At each end of a levelling link, a rod end sits on an M20 bolt midway between two 10 mm steel plates whose inner faces are 75 mm apart. The rod end's ball is 25 mm wide and needs 0.5 mm of play in all; its eye is 18 mm wide and 50 mm across, and rocks about the bolt as the arm moves. The plates' holes are 20.1 mm. This part fills the space between one plate and the ball and supports the bolt there. The link pulls 15 kN in work and 27.5 kN in an overload test, across the bolt and shared by both sides. There are four places in a machine, so 160 are needed a year.

With plain washers here the bolt would be a beam across 75 mm. At 15 kN it would bend with 234 N m, about 300 MPa in a 20 mm shank, and the overload test would nearly double that. A stiff boss welded to the plate brings the support up to the ball, and the bolt then works in shear at 24 MPa.

The boss itself is now the cantilever. At 35 mm outside and 20.1 mm inside, its modulus is 3,750 mm³, so 7.5 kN at 24.75 mm gives 50 MPa, or 91 MPa in the test. S355 carries that and welds well. The length of 24.75 mm leaves half the play on each side. The rings are turned and parted off from bar, with the bore matched to the plate's hole so that the bolt passes straight through.

The part in OpenSCAD (millimetres):

```openscad
// Link boss. Bears the link's bolt right beside the ball, so that the bolt is sheared, not bent.

$fn = 96;

END_PLAY = 0.5;
PLATE = 10;  // thickness of each of the two plates
BOSS_L = 95;  // over the outer faces of the two plates, not this boss's length
INNER_X = BOSS_L / 2 - PLATE;  // from the ball's middle to a plate's inner face
LINK_BOSS_D = 35;
ROD_END_D = 20;  // bore in the ball (H7)
ROD_END_B = 25;  // ball width
LINK_HOLE = ROD_END_D + 0.1;

module ring(outside, inside) {
    difference() {
        circle(d = outside);
        circle(d = inside);
    }
}

LINK_BOSS_L = INNER_X - (ROD_END_B + END_PLAY) / 2;

linear_extrude(LINK_BOSS_L)
    ring(LINK_BOSS_D, LINK_HOLE);
```
